In a joint drive, an arm swings through a slot in the round cover, and fingers must not follow it in. This part turns with the arm and closes the slot from inside. Heights are from the frame plate toward the wearer. The slot spans 25 to 35 mm; the cover's inner radius is 48.5 mm. Toward the motor the slot runs on along a straight wall, to 59 mm past the axis; from 35 mm on, fixed ribs shut it, nowhere nearer the axis than 51.5 mm. The arm is 28 mm wide with its far face at 34 mm, and has M3 threads 30 mm out from the axis, 7 mm either side of its middle. Fixed posts reach down to 23.5 mm, and a circuit board lies at 40 mm. On the motor's side a module on this board begins 46.4 mm from the axis and stands up to 35.9 mm, with taller parts from 50 mm on. Screws and a sensor magnet in the arm's 46 mm hub must stay open to the board. It also carries two 10 x 3 mm limit magnets at 36 mm radius, which sit 14, 39 or 129 degrees to either side of the line opposite the arm, depending on the joint. Twenty a year.

A shallow cup does both jobs: its rim hides the slot and its floor carries the magnets. With 1.2 mm walls and several small seats it is quickest printed in PA12 powder, and it weighs little on the arm.

The rim's outer radius is 47.8 mm, 0.7 mm inside the cover, so it turns freely and leaves no gap for a finger. Where the cover's wall runs straight, the rim draws away from it, by 16 mm at 35 mm past the axis. From there the ribs take over, 3.7 mm outside the rim at the nearest, so a fingertip in the slot may touch the rim there but can't get past it. It ends 24.5 mm from the plate: half a millimetre past the slot's edge and 1 mm short of the fixed posts. A 28.6 mm gap in the rim lets the arm through.

The floor lies on the arm's face, held by two screws. A 46 mm opening in it leaves the hub's screws and sensor magnet free. The floor's outer face, at 35.2 mm, passes the board's module 0.7 mm clear.

I give it all six magnet seats, 10.3 mm wide with a 3 mm collar, although a joint uses only two. So one part fits every hip and knee, left or right.

CAD program (build123d, mm):

```python
"""Shutter. A shallow cup under the output arm, whose rim runs behind the slot. Its floor has the seats of the limit magnets.
z = 0 is the frame plate's face and z points away from the wearer, so heights toward him are negative here. The arm runs to -x."""

import math
from build123d import *

HIP_RANGE = (-20, 110)
KNEE_RANGE = (0, 110)
CLEAR = {2.5: 2.7, 3: 3.4, 4: 4.5, 5: 5.5, 6: 6.6}  # clearance holes


def polar(radius, angle, x=0):
    return x + radius * math.cos(math.radians(angle)), radius * math.sin(math.radians(angle))


def both_sides(*spots):
    return [(x, s * y) for x, y in spots for s in (1, -1)]


SEAM_Z = -35
SLOT_W = 10
SHUTTER_R, SHUTTER_T, SHUTTER_BORE, SHUTTER_SCREWS = 47.8, 1.2, 46, both_sides((-30, 7))  # turns with the arm, and shuts the slot from inside
OUTPUT_Z = -26
ARM_T = 8
ARM_W = 28
ARM_L = 150
ARM_Z = OUTPUT_Z - ARM_T
KNEE_CUSHION = 5  # a knee meets its buffer so many degrees before it is straight, so that the give isn't hyperextension
HIP_TOUCH, KNEE_TOUCH = HIP_RANGE, (KNEE_RANGE[0] + KNEE_CUSHION, KNEE_RANGE[1])
ENDS = sorted({end for touch in (HIP_TOUCH, KNEE_TOUCH) for end in zip(touch, (-1, 1))})  # where a buffer touches, and the way there; a plate and a shutter serve any joint
LIMIT_R, LIMIT_ANGLE, LIMIT_LEAD, LIMIT_MAGNET, LIMIT_SEAT = 36, 25, 6, (10, 3), 10.3
MAGNET_ANGLES = {at: way * (LIMIT_LEAD - LIMIT_ANGLE) - at for at, way in ENDS}
MAGNET_SPOTS = both_sides(*(polar(LIMIT_R, angle) for angle in MAGNET_ANGLES.values()))
ON = (Align.CENTER, Align.CENTER, Align.MIN)


def holes(spots, d, z0, z1):
    with Locations(*((x, y, min(z0, z1)) for x, y in spots)):
        Cylinder(d / 2, abs(z1 - z0), align=ON, mode=Mode.SUBTRACT)


with BuildPart() as shutter:
    with Locations((0, 0, ARM_Z - SHUTTER_T)):
        Cylinder(SHUTTER_R, SEAM_Z + SLOT_W + 0.5 - ARM_Z + SHUTTER_T, align=ON)
    holes([(0, 0)], 2 * (SHUTTER_R - SHUTTER_T), ARM_Z, 0)
    with Locations((0, 0, ARM_Z)):
        Box(ARM_L, ARM_W + 0.6, -ARM_Z, align=(Align.MAX, Align.CENTER, Align.MIN), mode=Mode.SUBTRACT)
    holes([(0, 0)], SHUTTER_BORE, ARM_Z - SHUTTER_T, ARM_Z)
    holes(SHUTTER_SCREWS, CLEAR[3], ARM_Z - SHUTTER_T, ARM_Z)
    with Locations(*((x, y, ARM_Z) for x, y in MAGNET_SPOTS)):
        Cylinder(LIMIT_SEAT / 2 + SHUTTER_T, LIMIT_MAGNET[1], align=ON)
    holes(MAGNET_SPOTS, LIMIT_SEAT, ARM_Z, 0)

result = shutter.part
```
